A water channel 6 mm wide runs in a circle of 77 mm mean diameter round the aluminium foot of a vacuum pedestal, and this part closes it for good against 4 bar. It lies in a rebate 12.4 mm wide and 4.5 mm deep, flush with the foot's face, which is the datum. A flat lift face meets it there with 4 mm water ports at (0, ±38.5) mm, each sealed by a 5 × 1.5 mm O-ring that must stay put when the foot is lifted away. The yearly number is 200.

A permanent joint to an aluminium foot points to brazing, so I use 6061 and laser-cut a flat ring from sheet. It is 12 mm wide, which leaves 0.2 mm a side in the rebate and a 3 mm braze land on each side of the channel. The water pushes with 0.4 MPa × 6 mm = 2.4 N per mm of length, or 0.4 MPa over the two lands.

The 4.5 mm thickness fills the rebate and leaves 3.35 mm under the O-ring seats. Each seat is 1.15 mm deep, so the 1.5 mm cord is squeezed by 23%.

The seat's wall is a dovetail, 8.15 mm across at the floor and about 7.7 mm at its narrowest, near the mouth. The O-ring is 8 mm across and is caught behind that edge. A 4 mm hole through each seat matches the lift's port. The seats are cut after brazing, together with the foot's face.

CAD program (CadQuery, mm):

```python
"""Channel cover."""

from math import radians, tan
import cadquery as cq

SEAL_EDGE = 0.2
CHANNEL_D = 77
COVER_W = 12
COVER_T = 4.5
PORT_D = 4
PORT_SEAT_DEPTH = 1.15
PORT_SEAT_D, UNDERCUT = 8.15, 14  # its floor, and degrees of the dovetails that keep O-rings in
PORT_MOUTH = PORT_SEAT_D - 2 * PORT_SEAT_DEPTH * tan(radians(UNDERCUT))
PORTS = [(0, CHANNEL_D / 2), (0, -CHANNEL_D / 2)]

seat = cq.Solid.makeCone(PORT_MOUTH / 2, PORT_SEAT_D / 2, PORT_SEAT_DEPTH)
seats = cq.Workplane("XY").pushPoints(PORTS).eachpoint(lambda loc: seat.moved(loc))

cover = (
    cq.Workplane("XY")
    .circle((CHANNEL_D + COVER_W) / 2)
    .circle((CHANNEL_D - COVER_W) / 2)
    .extrude(COVER_T)
    .pushPoints(PORTS)
    .circle(PORT_D / 2)
    .cutThruAll()
    .cut(seats)
    .faces("<Z")
    .edges()
    .chamfer(SEAL_EDGE)
)

result = cover
```
